Design the end cap of an air cylinder (15 bar proof); we need 40,000 a year and can't impregnate porous metal. Depths run from the mounting face, on a plate with a 35 mm hole. The 40 mm barrel starts at 30 mm, and a piston bumper lands at 36 mm. Four screws on a 38 mm square, with heads 9.8 x 23.5 mm and M6 shanks, clamp the cap with 5.5 kN each. A 16 mm rod runs in an 18 x 15 mm bush and a seal with wiper, 7 mm long, for a 22 x 5.5 mm groove. A 20 mm cushion sleeve reaches 10 mm depth through a floating seal for a 26 x 4.8 mm groove. The cap takes a G1/4 fitting and a needle: 6.9 mm collar, 3 mm seat 6.7 mm below its M10x0.75 retainer, 6.8 mm long. A 30 mm stop pad hits the outer end with 2.5 kN. Stay within 60 mm square.

So many passages in one block call for die casting, in A380. The block is 53 mm square, with 1° draft outside. Pockets from the mounting face leave a hub, corner posts and webs, since thick metal would be porous. Epoxy only paints the outside: the turned bores and drilled passages cut through the cast skin, and paint won't hold 15 bar over an open pore. So every machined cap must be tested for leaks with air, and the leakers scrapped.

A 34.9 mm boss, 18 mm long, enters the plate and houses the rod seal. Behind the seal, the bush seat, a 21 mm cavity for the cushion sleeve and the 39.95 mm spigot are turned on one axis.

The screw wells are 10.2 mm wide and 24 mm deep, which hides the heads and leaves a 6 mm floor. Under each head 5.5 kN on 43 mm² makes 127 MPa.

Port and needle open on the same flat side, so both are drilled and tapped in one set-up. They sit 5 mm and 8 mm either side of the centre, with 2.5 mm of metal between their threads. A 2 mm duct leads from the spigot's end to the needle, and the needle's seat opens into the cavity.

The model, in FreeCAD:

```python
"""End cap."""

import FreeCAD as App
import Part
from FreeCAD import Vector
from math import acos, atan2, cos, hypot, pi, radians, sin, sqrt, tan

BORE = 40
SLIP = 0.05  # comes off a spigot that slips into its hole
EDGE = 0.5
LEAD_L = 1.5  # with LEAD, sets the 30 degree slope of the lead-ins for the seals
LEAD = LEAD_L * tan(radians(30))
FLARE = 0.8  # what the same lead-in adds to the mouth of a small bore
DRAFT, CORE_DRAFT = 1, 1.5  # degrees: the block's sides, the sides of its cores
BOLTS = 38  # ISO 15552: four M6 on this square
M6_CLEAR = 6.4
CAP, CAP_T, CAP_R, PORT_FACE = 53, 30, 2.5, 25.7
BOSS_D, BOSS_L, BOSS_EDGE = 34.9, 18, 1.5  # ISO 15552 spigot 35 d11
HUB_D, POCKET, POCKET_R, POST_R, WEB_DEPTH = 36.5, 47, 1.3, 6.7, 6
POCKET_DEPTH, SHORT_DEPTH, WEB_W, PORT_PAD, CAST_STOCK = 26, 15, 3.5, 18.5, 0.4
WELL_D, WELL_DEPTH = 10.2, 24  # counterbores for the screw heads, depth
SPIGOT_L = 6
SPIGOT_END = -CAP_T - SPIGOT_L
MOUTH_D = 20
ROD_CLEAR, CAVITY_D, CAVITY_END, CAVITY_MOUTH = 16.5, 21, -8, 23.5
BUSH_D, BUSH_L, BUSH_TOP = 18, 15, 8  # ISO 3547 bush in an H7 seat
WIPER_GROOVE = (22, 10.5, 5.5)
CUSHION_GROOVE = (26, SPIGOT_END + 1.8, 4.8)
SPIGOT_GROOVE = (37.6, SPIGOT_END + 1.8, 2)
KIDNEY_R, KIDNEY_W, KIDNEY_DEPTH, KIDNEY_FROM, KIDNEY_ARC = 15, 2.4, 9.5, 55, 45  # cores out the thick place under the port
PORT_X, PORT_Z = 5, -16
PORT_D = 13.16
PORT_CORE = 11.8
PORT_TAP = 15.5
PORT_DEPTH = 18
NEEDLE_X, NEEDLE_Z = -8, -21.5
GLAND_D = 10
GLAND_CORE = 9.3
GLAND_TAP = 5.8
GLAND_DEPTH = 7
VALVE_D, VALVE_DEPTH, SEAT_D, SEAT_DEPTH = 7, 13.7, 3, 22
DUCT_D, DUCT_AT, DUCT_DEPTH = 2, (-7, 13.2), 12.5
FLARE_L = FLARE / 2 * LEAD_L / LEAD
SPIGOT = BORE - SLIP
SPIGOT_OUTLINE = [(SPIGOT - 2 * EDGE, SPIGOT_END), (SPIGOT, SPIGOT_END + EDGE), (SPIGOT, -CAP_T)]
CAP_BORES = [(CAVITY_MOUTH + FLARE, SPIGOT_END), (CAVITY_MOUTH, SPIGOT_END + FLARE_L), (CAVITY_MOUTH, -CAP_T), (CAVITY_D, -CAP_T),
             (CAVITY_D, CAVITY_END), (BUSH_D + 2 * EDGE, CAVITY_END), (BUSH_D, BUSH_TOP - BUSH_L), (BUSH_D, BUSH_TOP),
             (ROD_CLEAR, BUSH_TOP), (ROD_CLEAR, WIPER_GROOVE[1] + 1)]
BOSS_MOUTH = [(MOUTH_D + FLARE, BOSS_L), (MOUTH_D, BOSS_L - FLARE_L), (MOUTH_D, WIPER_GROOVE[1])]


def revolved(outline, solid=True):
    """An outline of (diameter, z) revolved about z; a solid one is closed along the axis."""
    ends = [(0, outline[-1][1]), (0, outline[0][1])] if solid else []
    points = [Vector(d / 2, 0, z) for d, z in outline + ends]
    face = Part.Face(Part.makePolygon(points + points[:1]))
    return face.revolve(Vector(0, 0, 0), Vector(0, 0, 1), 360)


def ring(d1, d2, z, width):
    return revolved([(d1, z), (d2, z), (d2, z + width), (d1, z + width)], solid=False)


def taper(length, angle=DRAFT):
    """What a draft takes off a diameter."""
    return 2 * length * tan(radians(angle))


def rounded_wire(rounds, z, inset=0):
    """A smooth closed wire along arcs of (x, y, radius), counterclockwise; a negative radius curves inward."""
    angles = []
    for (x1, y1, r1), (x2, y2, r2) in zip(rounds, rounds[1:] + rounds[:1]):
        lean = acos(round((r1 - r2) / hypot(x2 - x1, y2 - y1), 12))
        angles.append(atan2(y2 - y1, x2 - x1) - lean)
    arcs = []
    for (x, y, r), start, end in zip(rounds, angles[-1:] + angles[:-1], angles):
        turn = (end - start) % (2 * pi) if r > 0 else -((start - end) % (2 * pi))
        arcs.append([Vector(x + (r - inset) * cos(a), y + (r - inset) * sin(a), z)
                     for a in (start, start + turn / 2, start + turn)])
    edges = []
    for arc, following in zip(arcs, arcs[1:] + arcs[:1]):
        edges.append(Part.Arc(*arc).toShape())
        if arc[2].distanceToPoint(following[0]) > 1e-6:  # some arcs meet without a line between them
            edges.append(Part.LineSegment(arc[2], following[0]).toShape())
    return Part.Wire(edges)


def drafted(rounds, z, height, angle):
    """A rounded outline extruded from z, up or down, getting smaller by its draft."""
    inset = taper(abs(height), angle) / 2
    return Part.makeLoft([rounded_wire(rounds, z), rounded_wire(rounds, z + height, inset)], True, True)


def soft_end(body, z):
    """Rounds the edges of the end face at z."""
    return body.makeFillet(EDGE, [e for e in body.Edges if abs(e.CenterOfMass.z - z) < 0.01])


def cap_block():
    """The cap's square as cast: a rim, four corner posts and the hub, cored out between them."""
    post = BOLTS / 2
    far, side = POCKET / 2 - POCKET_R, post - POST_R - POCKET_R
    cross = []
    quarter = [(far, side, POCKET_R), (post, post, -POST_R), (side, far, POCKET_R)]
    for _ in range(4):
        cross += quarter
        quarter = [(-y, x, r) for x, y, r in quarter]

    # the core towards +y, between two diagonal webs
    hub = (0, 0, -HUB_D / 2)
    off = WEB_W / 2 + POCKET_R
    at_hub = sqrt((HUB_D / 2 + POCKET_R) ** 2 - off ** 2)
    at_post = post * sqrt(2) - sqrt((POST_R + POCKET_R) ** 2 - off ** 2)
    right = [((t - off) / sqrt(2), (t + off) / sqrt(2), POCKET_R) for t in (at_hub, at_post)]
    right += [(post, post, -POST_R), (side, far, POCKET_R)]
    left = [(-x, y, r) for x, y, r in reversed(right)]

    # the port pad leaves only the left end of that core
    pad = PORT_X - PORT_PAD / 2 - POCKET_R
    pad_side = [(pad, sqrt((HUB_D / 2 + POCKET_R) ** 2 - pad ** 2), POCKET_R), (pad, far, POCKET_R)]

    core = soft_end(drafted([hub] + right + left, CAST_STOCK, -POCKET_DEPTH, CORE_DRAFT), CAST_STOCK - POCKET_DEPTH)
    short = soft_end(drafted([hub] + pad_side + left, CAST_STOCK, -SHORT_DEPTH, CORE_DRAFT), CAST_STOCK - SHORT_DEPTH)
    deep = [short] + [core.rotated(Vector(0, 0, 0), Vector(0, 0, 1), angle) for angle in (90, 180, 270)]

    shallow = drafted(cross, CAST_STOCK, -WEB_DEPTH, CORE_DRAFT)
    shallow = shallow.cut(revolved([(HUB_D, CAST_STOCK), (HUB_D + taper(CAP_T, CORE_DRAFT), CAST_STOCK - CAP_T)]))

    c = CAP / 2 - CAP_R
    corners = [(c, c, CAP_R), (-c, c, CAP_R), (-c, -c, CAP_R), (c, -c, CAP_R)]
    block = drafted(corners, -CAP_T - CAST_STOCK, CAP_T + 2 * CAST_STOCK, DRAFT)
    for pocket in deep:
        block = block.cut(pocket)
    return block.cut(shallow).removeSplitter()


def spigot_core():
    first, last = [(KIDNEY_R * cos(radians(a)), KIDNEY_R * sin(radians(a)), KIDNEY_W / 2)
                   for a in (KIDNEY_FROM, KIDNEY_FROM + KIDNEY_ARC)]
    kidney = [(0, 0, KIDNEY_R + KIDNEY_W / 2), last, (0, 0, -(KIDNEY_R - KIDNEY_W / 2)), first]
    z = SPIGOT_END - CAST_STOCK
    return soft_end(drafted(kidney, z, KIDNEY_DEPTH, CORE_DRAFT), z + KIDNEY_DEPTH)


# machined on the port face and on both ends
cap = cap_block().common(Part.makeBox(CAP, CAP / 2 + PORT_FACE, CAP_T, Vector(-CAP / 2, -CAP / 2, -CAP_T)))
boss = Part.makeCylinder(BOSS_D / 2, BOSS_L)
boss = boss.makeFillet(BOSS_EDGE, [e for e in boss.Edges if abs(e.CenterOfMass.z - BOSS_L) < 0.01])
cap = cap.fuse(boss).fuse(revolved(SPIGOT_OUTLINE)).removeSplitter()

cuts = [spigot_core(), ring(BORE, *SPIGOT_GROOVE), revolved(CAP_BORES), revolved(BOSS_MOUTH)]
for d, z, width in (WIPER_GROOVE, CUSHION_GROOVE):
    cuts.append(Part.makeCylinder(d / 2, width, Vector(0, 0, z)))
for x in (-BOLTS / 2, BOLTS / 2):
    for y in (-BOLTS / 2, BOLTS / 2):
        cuts.append(Part.makeCylinder(M6_CLEAR / 2, CAP_T, Vector(x, y, -CAP_T)))
        cuts.append(Part.makeCylinder(WELL_D / 2, WELL_DEPTH, Vector(x, y, -WELL_DEPTH)))

inward = Vector(0, -1, 0)
for d, depth in ((PORT_D, PORT_TAP), (PORT_CORE, PORT_DEPTH)):
    cuts.append(Part.makeCylinder(d / 2, depth, Vector(PORT_X, PORT_FACE, PORT_Z), inward))
for d, depth in ((GLAND_D, GLAND_TAP), (GLAND_CORE, GLAND_DEPTH), (VALVE_D, VALVE_DEPTH), (SEAT_D, SEAT_DEPTH)):
    cuts.append(Part.makeCylinder(d / 2, depth, Vector(NEEDLE_X, PORT_FACE, NEEDLE_Z), inward))
# lead-in for the needle's O-ring
cuts.append(Part.makeCone((VALVE_D + FLARE) / 2, VALVE_D / 2, FLARE_L,
                          Vector(NEEDLE_X, PORT_FACE - GLAND_DEPTH, NEEDLE_Z), inward))
# from the chamber to the needle
cuts.append(Part.makeCylinder(DUCT_D / 2, DUCT_DEPTH, Vector(*DUCT_AT, SPIGOT_END)))

for tool in cuts:
    cap = cap.cut(tool)

result = cap.removeSplitter()
Part.show(result)
```
